In a small gripper a lead screw closes two fingers. Your part is the nut that travels on the screw and swings both finger cranks together. Datum: the screw's axis as x, z up.

- Screw: M6, pitch 1 mm, steel. It pulls and pushes with 300 N, 450 N at peak, over 10 mm of travel at 8 mm/s, and tries to turn the nut with 0.2 Nm.
- Cranks: on each side a 3 mm steel pin stands along z between two links 13.6 mm apart. As the cranks swing, the pin's centre moves between y = 7.0 and 8.4 mm, mirrored on the other side.
- Case: a groove 6 mm wide above and below the screw, reaching z = ±13.1. It runs 7.2 mm past the pins at each end of travel, with 2.2 mm corners.
- Motor block: its flat face stands across the screw. With the fingers fully closed it is 4.91 mm behind the pins' centres.

The screw must hold the grip without power. Grease only at assembly; 400 a year.

This nut slides on steel at the thread and the pins, with grease given once. Phosphor bronze suits both, and one milled piece avoids a separate threaded insert.

Its section is a cross. The horizontal bar is 21 mm wide and 10 mm high, so it passes between the links with 1.8 mm to spare on each side. The vertical tongue is 5.9 mm wide and 26 mm high. It runs in the case's groove and takes the screw's turning moment.

Each end of the bar has an open slot, 3.1 mm wide and 5.5 mm deep, in which the pin can move sideways as the crank swings. The slot ends 5 mm from the axis. That clears the pin by 0.5 mm at its innermost and leaves 2 mm of bronze beside the thread.

At 450 N each pin presses with 225 N on a flat slot wall, along a line 10 mm long. For steel on bronze (210 and 110 GPa) and a pin radius of 1.5 mm, Hertz's formula gives about 620 MPa. Bronze bears some 1.7 times its yield point on such a line, so it needs a yield point of at least 370 MPa: order hard-drawn bar of about 400 MPa, as soft or cast bronze would dent. The nut is 9 mm long, 4.5 mm each way from the pins' centres, which gives nine turns of thread and fits the groove between its rounded corners. With the fingers fully closed it clears the motor block by 0.4 mm. A nut of 10 mm would have ten turns, but would reach 5 mm behind the pins' centres and strike the block 0.09 mm before the fingers are fully closed.

The part in FreeCAD (millimetres):

```python
"""Crosshead."""

import FreeCAD as App
import Part
from FreeCAD import Vector

SLOT_W = 3.1
SLOT_DEPTH = 5.5
FINGER_T = 13.4
CROSSHEAD_L = 9  # stops short of the motor block when the fingers are closed
CROSSHEAD_W = 21
TONGUE_W = 6
TONGUE_H = 13


def centred_box(x, y, z, centre=Vector(0, 0, 0)):
    return Part.makeBox(x, y, z, centre - Vector(x / 2, y / 2, z / 2))


cross = centred_box(CROSSHEAD_L, CROSSHEAD_W, 10)
cross = cross.fuse(centred_box(CROSSHEAD_L, TONGUE_W - 0.1, 2 * TONGUE_H)).removeSplitter()
# the four inner corners are the edges nearest the middle
inner = [e for e in cross.Edges if e.CenterOfMass.Length < TONGUE_W]
crosshead = cross.makeFillet(2.2, inner)

for y in (CROSSHEAD_W / 2, -CROSSHEAD_W / 2):
    crosshead = crosshead.cut(centred_box(SLOT_W, 2 * SLOT_DEPTH, FINGER_T, Vector(0, y, 0)))
crosshead = crosshead.cut(
    Part.makeCylinder(6 / 2, CROSSHEAD_L, Vector(-CROSSHEAD_L / 2, 0, 0), Vector(1, 0, 0))
)

result = crosshead
Part.show(result)
```
